The left arm of a toy robot ends in a toy cannon, a tube made of two half shells. It needs a silver-coloured end ring that frames a smoked dome. Take the tube's end face as zero, plus outward. The tube is 41 mm across outside. Its bore is 37.9 mm at the face and 37.7 mm at −3 mm. The dome's barrel is 30.04 mm across, and its flange is 32.4 mm across and lies from +2.4 to +3.6 mm. The dome goes in from behind before the ring meets the arm, and it must never come out forward. Children will knock the ring against furniture, and the robot may fall on it. Nothing turns here. Plan on 120,000 a year.

Three jobs meet in this ring: close the tube's end, bridge its two halves and trap the dome. ABS, injection moulded and sprayed silver, does all three in one piece.

A spigot 3 mm long, 37 mm across at its tip and 37.6 mm at its root, enters the tube. It leaves room for cement and an easy start, and spans the seam. With 0.3 mm of play at its root it doesn't line the halves up by itself: hold them flush until the cement has set, and then they can't step against each other. A shoulder of 41 mm meets the tube's face flush, so a knock goes into the tube's end.

From there the outside slopes in to a 30.16 mm opening at +6.6 mm. Inside, a ledge at +3.6 mm stops the dome's flange. It laps the flange by about 1 mm all round, so the dome can't come out forward through the ring even if its cement fails. Backward only that cement holds it: a hard fall on the dome may push it into the tube, where it stays caught behind the ledge. The front there is about 3 mm thick.

The inside opens toward the rear and the outside narrows toward the front, so two plain mould halves form it.

The part in FreeCAD (millimetres):

```python
"""Muzzle ring."""

import FreeCAD as App
import Part
from FreeCAD import Vector

CANNON = [(10.5, -12.8), (13, -16.5), (15.5, -18), (16.7, -22), (18, -34), (17.8, -49), (17.2, -49.6), (15.7, -61), (13.5, -63), (13.7, -65), (19.6, -79), (20.5, -80), (20.5, -84)]  # radius, height


def spun(profile):
    """A profile of (radius, height) revolved about Z; its ends are closed to the axis."""
    points = [(0, profile[0][1]), *profile, (0, profile[-1][1]), (0, profile[0][1])]
    wire = Part.makePolygon([Vector(r, 0, z) for r, z in points])
    return Part.Face(wire).revolve(Vector(0, 0, 0), Vector(0, 0, 1), 360)


r = CANNON[-1][0]
part = spun([(r - 2, -3), (r - 1.7, 0), (r, 0), (r - 0.2, 1.2), (16.4, 6.4), (15.1, 6.6)])
part = part.cut(spun([(r - 3.3, -3.1), (r - 4.1, 3.6), (15.08, 3.6), (15.08, 7)]))

result = part.removeSplitter()
Part.show(result)
```
